An underwater drone looks ahead through an oval acrylic window let into its cast aluminium nose. This part holds the window in place. Datum: the window's centre, on the nose's flat front face.

- The window's rim is flush with that face. It is an oval with round ends of 32.7 mm radius, centres 130 mm apart.
- Its middle stands 3 mm proud, with ends of 27.7 mm radius on the same centres. Leave all of it in view.
- The nose has sixteen M4 threads, 8.5 mm deep: at 0, ±32.5 and ±65 mm across, 37.5 mm above and below; and at -45, 0 and 45 degrees on a 37.5 mm radius round each end centre.
- The flat face is 222 mm wide, and reaches 46 mm up and 48 mm down.
- Outside pressure seats the window. From inside, up to 0.7 bar acts within a seal line of 29 mm end radius.
- Sea water, to 100 m. 20 a year.

The sea does the sealing at depth, so the frame only has to keep the window on its seal at the surface. There 0.7 bar on 10,200 mm² pushes with 710 N, or 45 N a screw; squeezing the O-ring comes on top.

I mill it from 6061 plate and hard anodise it. It is the same family of metal as the nose, so the two don't form a strong galvanic pair, and twenty a year needs no tool.

The ring is 6 mm thick, with an outer end radius of 44 mm: 218 by 88 mm overall, inside the nose's flat. The opening's 28 mm radius clears the raised pane by 0.3 mm and leaves 4.7 mm of frame over the rim.

Each screw head sits in an 8 mm counterbore, 3 mm deep. That leaves 3 mm of metal under the head, and an M4 x 10 reaches 7 mm into the nose. The heads stand 1 mm proud. Between counterbore and outer edge 2.5 mm remain. The front edges have a 0.8 mm chamfer, so they don't cut hands or lines.

The part in CadQuery (millimetres):

```python
"""Front frame."""

import math
import cadquery as cq

SIDES = (-1, 1)  # starboard, port
CLEAR = {2.5: 2.9, 3: 3.4, 4: 4.5, 5: 5.5, 6: 6.6}
FRONT_STRAIGHT = 130
FRAME_R = 44
SCREW_R = 37.5
SIGHT_R = 28
FRAME_T = 6
HEAD_SINK = 3
HEAD_WELL = 8
EDGE = 0.8


def frame_holes(straight):
    """Five screws along each straight and three round each end."""
    ends = [(s * (straight / 2 + SCREW_R * math.cos(math.radians(a))), SCREW_R * math.sin(math.radians(a))) for s in SIDES for a in (-45, 0, 45)]
    return [(k * straight / 4, s * SCREW_R) for s in SIDES for k in range(-2, 3)] + ends


straight = FRONT_STRAIGHT

result = (
    cq.Workplane("XY")
    .slot2D(straight + 2 * FRAME_R, 2 * FRAME_R)
    .slot2D(straight + 2 * SIGHT_R, 2 * SIGHT_R)
    .extrude(FRAME_T)
    .faces(">Z")
    .edges()
    .chamfer(EDGE)
    .faces(">Z")
    .workplane(origin=(0, 0, FRAME_T))
    .pushPoints(frame_holes(straight))
    .cboreHole(CLEAR[4], HEAD_WELL, HEAD_SINK)
)
```
